One conductor, used three times in each three-phase busbar, has to link three pins of the same phase. That makes 150,000 a year.

Take the first pin's axis as datum, x along the row and y rearwards. The pins are 2 mm square copper with 0.2 mm corner radii, upright at x = 0, 45 and 90 mm, y = 0. Each joint must have at least the pin's section. Pins of other phases pass at x = 16.2, 30.6, 61.2 and 75.6 mm, also at y = 0.

The other phases' conductors lie above and below at 4 mm pitch. Keep 2 mm between phases everywhere. Plastic is moulded round it all, and the conductor may reach back to y = 10 mm. During moulding, 3 mm wide steel forks come from behind at x = 22.5 and 67.5 mm and must also fix the part lengthwise.

Worst case is 64 A continuous from one end pin; aim for 5.5 A/mm² or less in the long runs between pins.

A 4 mm pitch with 2 mm gaps leaves 2 mm for the copper. The passing pins' backs are at y = 1, so the bar starts at y = 3. A width of 6.5 mm gives 13 mm² and 4.9 A/mm², and ends at y = 9.5, inside the limit.

Three lugs reach forward to the pins. Each seat is an open corner that touches its pin behind and on the right, so it locates the pin both ways. Welded through the full thickness, the two faces give about 7 mm² against the pin's 4. Behind the pin the lug is 4 × 2 = 8 mm², so 64 A makes 8 A/mm² there, but over only 2 mm.

Two notches, 0.5 mm deep with a 3 mm floor and 20° flanks, guide the forks in and stop the bar sliding. The section there is 12 mm², or 5.3 A/mm².

The part is flat, so a die stamps it from 10.5 × 2 mm coil. Half-hard oxygen-free copper conducts and welds well. Lug roots have a 1 mm radius, and tumbling removes burrs that could pierce the plastic.

CAD program (build123d, mm):

```python
"""Rail. A flat bar with a lug for each pin, which is welded into the lug's corner. Origin: the first pin's seat."""

import math
from build123d import *

BREAKERS = 3
BREAKER_PITCH = 45
PIN_WIDTH = 2
PIN_RADIUS = 0.2  # on the corners of the drawn square wire
PIN_X = [n * BREAKER_PITCH for n in range(BREAKERS)]
SLEEVE_DEPTH = 4
SPINE_FRONT = SLEEVE_DEPTH / 2
STRIP = 2
RAIL_WIDTH = 6.5  # 13 mm2 for 64 A
FRONT_WALL = 1
LUG_WIDTH = 4  # gives twice the pin's section
ROOT_RADIUS = 1  # where a lug leaves its rail
LUG_RADIUS = 0.5
RAIL_START = -PIN_WIDTH / 2
RAIL_LENGTH = PIN_X[-1] + LUG_WIDTH
RAIL_FRONT = SPINE_FRONT + FRONT_WALL
RAIL_BACK = RAIL_FRONT + RAIL_WIDTH
FORK_WIDTH = 3
LEAD_IN = 20  # degrees, on the notches' flanks
NOTCH_DEPTH = 0.5
FLARE = math.tan(math.radians(LEAD_IN))
SUPPORT_X = [x + BREAKER_PITCH / 2 for x in PIN_X[:-1]]

with BuildPart() as rail:
    with BuildSketch() as outline:
        with Locations((RAIL_START, RAIL_FRONT)):
            Rectangle(RAIL_LENGTH, RAIL_WIDTH, align=Align.MIN)
        # Lugs
        with Locations([(x + RAIL_START, RAIL_FRONT) for x in PIN_X]):
            Rectangle(LUG_WIDTH, RAIL_FRONT + PIN_WIDTH / 2, align=(Align.MIN, Align.MAX))
        fillet(outline.vertices().group_by(Axis.Y)[1], ROOT_RADIUS)
        fillet(outline.vertices().group_by(Axis.Y)[0], LUG_RADIUS)
        # Seats: each touches its pin on two faces
        with Locations([(x + PIN_WIDTH / 2, PIN_WIDTH / 2) for x in PIN_X]):
            RectangleRounded(LUG_WIDTH, LUG_WIDTH, PIN_RADIUS, align=Align.MAX, mode=Mode.SUBTRACT)
        # Notches for the mould's forks
        with Locations([(x, RAIL_BACK - NOTCH_DEPTH / 2) for x in SUPPORT_X]):
            Trapezoid(FORK_WIDTH + 2 * NOTCH_DEPTH * FLARE, NOTCH_DEPTH, 90 - LEAD_IN, rotation=180,
                      mode=Mode.SUBTRACT)
    extrude(amount=STRIP / 2, both=True)

result = rail.part
```
